An aircraft's rotor booms come off for transport at plug-in couplings, whose 69.9 mm plug has 0.1 mm of play in its socket; a part across the top has to stop the joint from working loose in flight. Both halves share a flat 31 mm wide, parted 45 mm from the datum, and along it lie M4 threads at ±54 mm, 8 mm either side of the centre line, and two M8 lock bolts on the centre line at ±20 mm. Plug and lock bolts carry the boom's bending, so the part sees what two M4 screws can pass by friction, about 1.2 kN, in either direction and in all weathers; crews handle 240 new ones a year.

A flat strap clamped to both halves takes up the play, because it holds by friction and not by fit. Laser-cut 6061 is enough; I tumble it, since crews handle it bare-handed, and anodise it against rain.

The coupling's flat allows 30 mm of width. At 122 mm long the plate covers the outer screws with 7 mm beyond their centres, and the corners have the same 7 mm radius. Four 4.5 mm holes take the M4 screws, and two 9 mm holes let the lock bolts through.

At 3 mm thick the net section is 63 mm², the same at a pair of screws as at a lock bolt. 1.2 kN gives 19 MPa there, far below yield, so the plate stretches little and the joint stays quiet.

The part in build123d (millimetres):

```python
"""Tie plate. Bridges the top of a coupling, and takes the play out of its spigot."""

from build123d import *

LEFT, RIGHT = SIDES = (-1, 1)
CLEAR = {3: 3.4, 4: 4.5, 5: 5.5, 6: 6.6, 8: 9, 10: 11}
FORE, AFT = ENDS = (-1, 1)
SLEEVE_LOCKS = (-20, 20)
TIE, TIE_SCREWS = (30, 122, 3), [(a * 8, b * 54) for a in SIDES for b in ENDS]

with BuildPart() as tie:
    with BuildSketch():
        RectangleRounded(*TIE[:2], 7)
        with Locations(TIE_SCREWS):
            Circle(CLEAR[4] / 2, mode=Mode.SUBTRACT)
        with Locations([(0, z) for z in SLEEVE_LOCKS]):
            Circle(CLEAR[8] / 2, mode=Mode.SUBTRACT)
    extrude(amount=TIE[2])

result = tie.part
```
